- Outermost guard of a conveyor drum's shaft seal: it keeps cleaning jets off the rubber lip. It stands still on the shaft while a ring turns round it at 40 rpm.
- Depths run inward from the drum's end face. Shaft 24.98 mm from depth 2 inward, 24.9 mm outside that.
- Turning ring: bore 40.6 mm down to depth 4.5, then 31 mm down to depth 6.
- A fixed sleeve, 30 mm across, ends at depth 6 at one end of the drum and at 6.5 at the other. The cover is pushed up to it.
- At the first end the shaft can shift 0.5 mm inward against the drum. The two must never touch.
- The bracket stands 6 mm outside the drum's face.
- Salt water; grease fills the gaps. 6,000 a year, two in each drum.

A jet loses its force when it has to turn corners, so the cover follows the ring's step. A 39.6 mm disc fills the wide bore and a 30 mm neck the narrow one, each with 0.5 mm of gap all round. Water must pass in, across and in again before it meets the seal.

The disc ends at depth 3.3, which leaves 1.2 mm to the ring's floor. Either the shaft's shift or the deeper sleeve takes 0.5 mm of that, so at least 0.7 mm remains at both ends of the drum, and one part serves both.

The neck's end lands on the sleeve and sets the position without a gauge. The bore is 24.94 mm: it slides over the shaft's thinner end and grips over the last few millimetres.

It is turned from stainless 316L tube. Stainless 303 would turn faster, but the sulphur that makes it easy to turn also lets it pit in salt water, soonest in narrow gaps like these. 316L seizes more readily when pressed, so the cover goes on wet with the anaerobic adhesive that seals its fit. The ring and the shaft form the other walls of these gaps, so the same steel is asked of their designers. The front edge is rounded to 1 mm, and the face is dished in two shallow steps near the shaft.

The model, in build123d:

```python
"""Labyrinth cover, turned from stainless 316L."""

from build123d import *

SHAFT_D = 25
COVER_D = 39.6
MAZE_L = 6
MAZE_FLOOR = 4.5
MAZE_PLAY = 1.2
SLEEVE_D = 30
SLEEVE_FIT = 0.04
MAIN_JOURNAL = SHAFT_D - 0.02
TIGHT_BORE = MAIN_JOURNAL - SLEEVE_FIT
COVER_OUT = [(COVER_D, 0, fillet, 1), (COVER_D, MAZE_FLOOR - MAZE_PLAY, chamfer, 0.3), (SLEEVE_D, MAZE_FLOOR - MAZE_PLAY, fillet, 0.5), (SLEEVE_D, MAZE_L)]
COVER_IN = [(TIGHT_BORE, MAZE_L, chamfer, 0.4), (TIGHT_BORE, 1.2, chamfer, 0.4), (30, 1.2), (30.8, 0.8), (32, 0.8), (33.6, 0)]  # the face is dished in two steps
outline = COVER_OUT + COVER_IN

with BuildPart() as body:
    with BuildSketch(Plane.XZ) as section:
        with BuildLine():
            Polyline([(d / 2, z) for d, z, *_ in outline], close=True)
        make_face()
        for d, z, *corner in outline:
            if corner:
                corner[0](section.vertices().sort_by_distance((d / 2, z))[0], corner[1])
    revolve(axis=Axis.Z)

result = body.part
```
